We need the inner length of a drone's right aileron, 100 a year. Take the hinge line as y, positive outboard, with x aft and z up. The hinge is a 2 mm steel wire. The piece starts beside a rib face at y -238 and is bonded at y 70 to an outer length, whose tenon is 14 mm long and fills x 3 to 12, z -2 to 0.8.

It continues the wing's lines: 10.6 mm thick at the hinge at its inner end and 8.9 at y 70, with the trailing edge 37 and 30 mm behind the hinge and 2.7 below it. A 3 mm rib at y 16.5 holds the wire with a lug 6.4 mm high that reaches x 3.2. A 2 mm aluminium horn at y -2.2 has a 5.2 mm eye on the wire and a tang at x 4 to 14, up to z 0.5. Travel is ±20°, air moment 0.07 N m, and the wing plastic grows in the sun.

Sintered PA12 gives a closed, hollow flap without tools, and 306 mm can stand upright in the printer. The wall is 0.9 mm and the trailing edge 1.4 mm thick. The nose is round about the hinge wire, so the gap to the wing stays the same over the whole travel.

The wire runs in a hole drilled 2.05 mm in the 3 mm inner end wall; further in, the bore widens to 2.3 mm so that it can't bind. The inner end stops at y -236, 2 mm from the rib, as room for growth. A 4 mm notch round the hinge rib leaves 0.5 mm on each side and so locates the aileron along the wire.

The horn is bonded in a 2.3 mm slot within a solid block, because all of the servo's torque enters there. The outer end is solid too, round the tenon's pocket, which has 0.15 mm for adhesive. Loose powder leaves by a 4 mm hole in the inner end.

CAD program (CadQuery, mm):

```python
"""Right aileron."""

import cadquery as cq

SHELL = 0.9
PLY = 3
GLUE_PLAY = 0.3
SLIDE_PLAY = 0.3
PANEL = 1003
BLUNT = 0.7
RIB_Y = (150, 400, 495.5, 620, 751.5, 880)  # middles
HINGE_RIBS = (2, 4)
AILERON_HINGE = (568, 735, 2.7)
AILERON = [(-236, 5.3, 37), (266, 3.9, 25)]  # y, nose radius, chord behind the hinge
AILERON_DROP = 2.7
AILERON_JOINT_Y, AILERON_TENON = 70, ((3, 12), 14, (-2, 0.8))  # two lengths, so that each stands upright in the printer; x, length and z of the tenon
WIRE_D = 2
END_PLAY = 0.5
WIRE_BORE, END_WALL, HORN_EYE = 2.05, 3, 5.2  # the wire runs in drilled holes: in both end walls of a flap, and in its horn
LINK_PLATE = 2
LINK_PLAY = 0.2
CRANK_Y = -LINK_PLATE - LINK_PLAY  # middle of the servo arm and of the horn
TANG = (4, 14, 0.5)  # the horn's tang: from x, to x, top


def between(a, b, share):
    return a + (b - a) * share


def brick(x=(-100, 1500), y=(-1300, 1300), z=(-500, 500)):
    """A box between two values on each axis."""
    return (
        cq.Workplane("XY")
        .box(x[1] - x[0], y[1] - y[0], z[1] - z[0], centered=False)
        .translate((x[0], y[0], z[0]))
    )


def rod_y(d, y, x=0, z=0):
    return cq.Workplane("XZ", origin=(x, y[0], z)).circle(d / 2).extrude(y[0] - y[1])


AILERON_Y = AILERON_HINGE[1]


def control_surface(rows, drop, notch, solid):
    """A hollow flap with a round nose about its hinge wire."""
    start, end = rows[0][0], rows[1][0]

    def section(inset, y):
        _, r, chord = (between(a, b, (y - start) / (end - start)) for a, b in zip(*rows))
        share = 1 - 2.2 * inset / (r - BLUNT) * 0.5
        r -= inset
        heel_x, heel_z = chord * share, -drop * share
        half = 0.5 if inset else BLUNT
        return (
            cq.Workplane("XZ", origin=(0, y, 0))
            .moveTo(0.13 * r, 0.99 * r)
            .threePointArc((-r, 0), (0.13 * r, -0.99 * r))
            .lineTo(heel_x, heel_z - half)
            .lineTo(heel_x, heel_z + half)
            .close()
            .val()
        )

    def body(inset, ends):
        return cq.Workplane(obj=cq.Solid.makeLoft([section(inset, y) for y in ends], True))

    room = (
        body(SHELL, (start + END_WALL, end - END_WALL))
        .cut(brick((TANG[0] - 1.5, 50), (CRANK_Y - 3, CRANK_Y + 3)))
        .cut(brick((-9, 8), (notch - 6, notch + 6)))
        .cut(brick(y=solid))
    )
    flap = (
        body(0, (start, end))
        .cut(room)
        .cut(rod_y(WIRE_BORE, (start, end)))
        .cut(rod_y(WIRE_D + SLIDE_PLAY, (start + END_WALL, end - END_WALL)))
    )
    eye = (HORN_EYE + GLUE_PLAY) / 2
    slot = [CRANK_Y + side * (LINK_PLATE + GLUE_PLAY) / 2 for side in (-1, 1)]
    flap = (
        flap.cut(rod_y(2 * eye, slot))
        .cut(brick((-eye, 0), slot, (-20, 0)))
        .cut(brick((0, TANG[1] + GLUE_PLAY / 2), slot, (-20, TANG[2])))
    )
    for y in (start, end):
        flap = flap.cut(rod_y(4, (y - 4, y + 4), 6, -drop / 6))  # powder leaves by both ends
    return flap.cut(brick((-9, 4.5), (notch - PLY / 2 - END_PLAY, notch + PLY / 2 + END_PLAY)))


def aileron():
    return control_surface(AILERON, AILERON_DROP, RIB_Y[HINGE_RIBS[1]] - AILERON_Y, (AILERON_JOINT_Y - AILERON_TENON[1] - 2, AILERON_JOINT_Y + 2))


def aileron_tenon(play=0.0):
    (x0, x1), length, (z0, z1) = AILERON_TENON
    return brick((x0 - play, x1 + play), (AILERON_JOINT_Y - length - 2 * play, AILERON_JOINT_Y + 1), (z0 - play, z1 + play))


result = (
    aileron()
    .intersect(brick(y=(-PANEL, AILERON_JOINT_Y)))
    .cut(aileron_tenon(GLUE_PLAY / 2))
)
```
